Small coreless motors drive the rotors of a toy quadcopter through a 6 to 1 reduction, and each needs a pinion on its plain 1 mm shaft, which stands 4 mm out of the motor's face. The mating acetal wheel has 66 teeth of module 0.3, 20 degrees and -0.3 profile shift; its axis is 11.55 mm away and its teeth lie 1.3 to 3.5 mm from that face. The pinion turns at up to 36,000 rpm, passes 1.17 mN m, gets warm with the motor and mustn't slip; the yearly need is 200,000.

A sixth of 66 gives 11 teeth. So few would be badly undercut at 20 degrees, so I shift the profile by +0.3, which thickens their roots and matches the wheel's -0.3.

Free-cutting brass suits this volume: bar is turned, drilled and parted off, then reamed and hobbed. It keeps its grip on a warm shaft better than a plastic pinion would, and runs well against acetal.

The pinion is 3.2 mm long. Pressed flush with the shaft's end, it covers 0.8 to 4.0 mm from the motor and overlaps the wheel by 0.5 mm on each side. Its bore is 0.99 mm over 2 mm of length, for the press fit, which must hold 1.17 / 0.5 = 2.3 N at the shaft's surface. The rest opens to 1.1 mm and guides it on straight. About 0.8 mm of brass remains between that mouth and the tooth roots. Each tooth is 0.05 mm thinner than nominal, for backlash.

CAD program (CadQuery, mm):

```python
"""Pinion. z = 0 is its end flush with the shaft's end; z rises toward the motor, whose face is at z = 4."""

import math
import cadquery as cq

MODULE = 0.3
PINION_TEETH = 11
SHIFT, BACKLASH = 0.3, 0.05  # the backlash comes off each wheel's teeth
PINION_L = 3.2
PINION_BORE, PINION_GRIP, PINION_LEAD_D = 0.99, 2, 1.1


def turned(point, degrees):
    """The point, turned about the z axis by that many degrees."""
    c, s = math.cos(math.radians(degrees)), math.sin(math.radians(degrees))
    return (point[0] * c - point[1] * s, point[0] * s + point[1] * c)


def teeth(count, shift):
    """The outline of a spur wheel with 20 degree involute teeth, one of them on +x."""
    pitch, alpha = MODULE * count / 2, math.radians(20)
    base, tip, root = pitch * math.cos(alpha), pitch + MODULE * (1 + shift), pitch - MODULE * (1.25 - shift)

    def involute(a):
        return math.tan(a) - a

    def half(r):
        thickness = MODULE * (math.pi / 2 + 2 * shift * math.tan(alpha)) - BACKLASH
        return thickness / (2 * pitch) + involute(alpha) - involute(math.acos(min(base / r, 1)))

    def at(r, side, k):
        return turned((r, 0), 360 * k / count + side * math.degrees(half(r)))

    middle = (base + tip) / 2
    wheel = cq.Workplane("XY").moveTo(*at(root, -1, 0))
    for k in range(count):
        wheel = (
            wheel.lineTo(*at(base, -1, k))
            .threePointArc(at(middle, -1, k), at(tip, -1, k))
            .lineTo(*at(tip, 1, k))
            .threePointArc(at(middle, 1, k), at(base, 1, k))
            .lineTo(*at(root, 1, k))
        )
        if k < count - 1:
            wheel = wheel.lineTo(*at(root, -1, k + 1))
    return wheel.close()


bore = cq.Workplane("XY").circle(PINION_BORE / 2).extrude(PINION_L)
lead = cq.Workplane("XY", origin=(0, 0, PINION_GRIP)).circle(PINION_LEAD_D / 2).extrude(PINION_L - PINION_GRIP)

result = teeth(PINION_TEETH, SHIFT).extrude(PINION_L).cut(bore).cut(lead)
```
